A plug-in unit takes 30 A from busway bars through pairs of spring fingers 14 wide, and this part carries one pair and leads the current to an M5 ring terminal. Three of them sit on a 4 mm insulating plate, passing through windows 14.4 square, with the bolt 15 mm from the bar's centre line and barriers 8.5 mm behind that line and 23.5 ahead of it; a fourth, for earth, is bolted to a steel wall between pegs 14.2 apart. The fingers are fixed by two 3 mm rivets, 13 and 21 mm from the part's busway-side face, and the earth bar's edge comes within 34.5 mm of it. Yearly need: 8,000.

A simple angle covers both uses, so one press tool makes all four. It is stamped from 2.5 mm copper ETP, bent at an inside radius of 2 and silvered.

The foot lies on the mounting face and ends 22 mm from the bar's centre line, short of the barrier at 23.5. An M5 clearance hole, 15 mm from that line, takes the bolt, which on the insulating plate also holds the ring terminal.

The leg stands on the bar's centre line, so a finger riveted to each side straddles the bar evenly. It ends 26 mm down, 8.5 mm short of the nearest bar edge. Its width of 14 mm fits the window, and the same width fits between the earth position's pegs, so a single bolt can't let it turn.

At the bolt hole (14 - 5.5) x 2.5 = 21 mm² remains, or 1.4 A/mm² at 30 A.

The model, in build123d:

```python
"""Stab conductor."""

from build123d import *

PLATE, PLATE_R = 2.5, 2  # the copper's thickness and inside bend radius
M5_HOLE = 5.5
RIVET_HOLE = 3.1
STAB_W = 14
STAB_BOLT = 15
STAB_LEG = 26
STAB_RIVETS = (-13, -21)


def folded(points, t, radius):
    """The section of a sheet t thick, from its middle line and its inside radius (or one for each bend)."""
    with BuildSketch() as section:
        with BuildLine():
            FilletPolyline(points, radius=[r + t / 2 for r in radius] if isinstance(radius, list) else radius + t / 2)
        trace(line_width=t)
    return section.sketch


with BuildPart() as conductor:
    with BuildSketch(Plane.YZ):
        add(folded([(STAB_BOLT + 7, PLATE / 2), (0, PLATE / 2), (0, -STAB_LEG)], PLATE, PLATE_R))
    extrude(amount=STAB_W / 2, both=True)
    with Locations((0, STAB_BOLT)):
        Hole(M5_HOLE / 2)
    with Locations(*[Location((0, 0, z), (90, 0, 0)) for z in STAB_RIVETS]):
        Hole(RIVET_HOLE / 2)

result = conductor.part
```
